A toy robot of 1 kg drives on four small wheels and needs grip on smooth indoor floors: tiles, laminate, table tops. The part goes round a hard plastic wheel, 20.6 mm in diameter and 7 mm wide, with a rib in the middle that is 22 mm across, 2 mm wide on top and 2.8 mm at its foot. The wheel's axis runs 14 mm above the floor. Everything must stay within a radius of 15 mm and 4 mm either side of the wheel's middle, where the boot's openings begin. With the robot rocking, one wheel carries 5 N, and it drives with about 1.3 N. It must not walk off sideways in turns, and no adhesive is wanted. That makes 400,000 pieces a year.

Grip calls for a soft material, and TPE runs on the same presses as other thermoplastics, with no curing.

The bore is 20 mm on a 20.6 mm wheel, so the tyre is stretched by 3% and holds by its own tension. A groove inside, 0.7 mm deep and 2 mm wide at its floor, takes the wheel's rib and stops the tyre from walking off when the robot turns. Its flanks slope, so the tyre slips over the rib and the mould's core comes out of the soft ring.

The outside is 28 mm in diameter and 7 mm wide, with 1 mm rounded edges. Stretching makes it slightly larger: keeping the same section area gives √(10.3² + 14² - 10²) = 14.2 mm radius, still inside the 15 mm allowed. The 4 mm of rubber also quiets the ride.

The part in CadQuery (millimetres):

```python
"""Tyre. It is stretched 3% over the wheel, whose rib lies in its groove."""

import cadquery as cq

WHEEL_D = 28
HUB_D = 22
WHEEL_WIDTH = 7
TYRE_RIB, TYRE_STRETCH = (0.7, 2), 0.3  # the height and width of the rib that keeps the tyre on

half, groove, crest = WHEEL_WIDTH / 2, HUB_D / 2 - TYRE_STRETCH, TYRE_RIB[1] / 2
bore = groove - TYRE_RIB[0]

result = (
    cq.Workplane("XZ")
    .polyline([
        (bore, -half),
        (WHEEL_D / 2, -half),
        (WHEEL_D / 2, half),
        (bore, half),
        (bore, crest + 0.4),
        (groove, crest),
        (groove, -crest),
        (bore, -crest - 0.4),
    ])
    .close()
    .revolve(360, (0, 0, 0), (0, 1, 0))
    .edges("%CIRCLE")
    .edges(cq.selectors.RadiusNthSelector(-1))
    .fillet(1)
)
```
